Beside a robot's turning column, two bundles of cables and hoses must be held clear of the moving arm.

Datum: the column's axis, on a horizontal pad; x to the right, y forward.
- Pad: ends at x = 218, with two M8 threads at x = 200, y = -60 and -32.
- Clamp for the hose conduit: M10 stud at x = 452, y = -46.
- Clamp for the motor harness: M10 stud at x = 375, y = 70.
- Both clamps hang below, can be set to any angle, and must stay put under shaking.
- Load: about 100 N down at each clamp as the arm swings, reversed many times a day (estimate).
- Coolant mist.
- Quantity: 800 a year.

Both clamps hang from one level, so a flat plate does it and no bend is needed. It is laser-cut, 6 mm thick, and powder-coated.

The main bar is 60 mm wide and runs out to x = 480. At the pad's edge the two clamps bend it with 100 N × (234 + 157) mm = 39 N m, about 110 MPa. In 4 mm plate this would be near 245 MPa. Since the load keeps reversing, I take S355 for more margin than mild steel gives.

An arm 50 mm wide branches forward to y = 92 for the harness clamp. Its inner corners are rounded to 20 mm, so no sharp notch sits where the bar is worked.

The clamp holes are tapped M10 through the plate. A clamp is screwed in, turned to its angle and locked with a nut from above.

The part in FreeCAD (millimetres):

```python
"""Hip bracket."""

import math
import FreeCAD as App
import Part
from FreeCAD import Vector

CLEARANCE = {3: 3.4, 4: 4.5, 5: 5.5, 6: 6.6, 8: 9, 10: 11, 12: 13.5, 16: 17.5, 24: 26}


def outline(points):
    """The face inside corners (u, v, radius)."""
    spots, rim = [Vector(u, v, 0) for u, v, radius in points], []
    for k, (point, here) in enumerate(zip(points, spots)):
        radius = point[2]
        a, b = (spots[k - 1] - here).normalize(), (spots[(k + 1) % len(spots)] - here).normalize()
        half = a.getAngle(b) / 2
        back = radius / math.tan(half)
        rim.append((here + a * back, here + (a + b).normalize() * (radius / math.sin(half) - radius), here + b * back))
    edges = []
    for corner, following in zip(rim, rim[1:] + rim[:1]):
        edges.append(Part.Arc(*corner).toShape())
        edges.append(Part.LineSegment(corner[-1], following[0]).toShape())
    return Part.Face(Part.Wire(edges))


HIP_TAPS = [(200, -60), (200, -32)]
BRACKET_T = 6
HIP_BRACKET = [(184, -76, 6), (480, -76, 12), (480, -16, 12), (400, -16, 20), (400, 92, 12), (350, 92, 12), (350, -16, 20), (184, -16, 6)]
holes = [(*spot, CLEARANCE[8]) for spot in HIP_TAPS]  # (x, y, d)
taps = [(452, -46, 10), (375, 70, 10)]  # (x, y, M)

blank = outline(HIP_BRACKET).extrude(Vector(0, 0, BRACKET_T))
pins = [Part.makeCylinder(d / 2, BRACKET_T, Vector(x, y, 0)) for x, y, d in holes + taps]

result = blank.cut(pins)
Part.show(result)
```
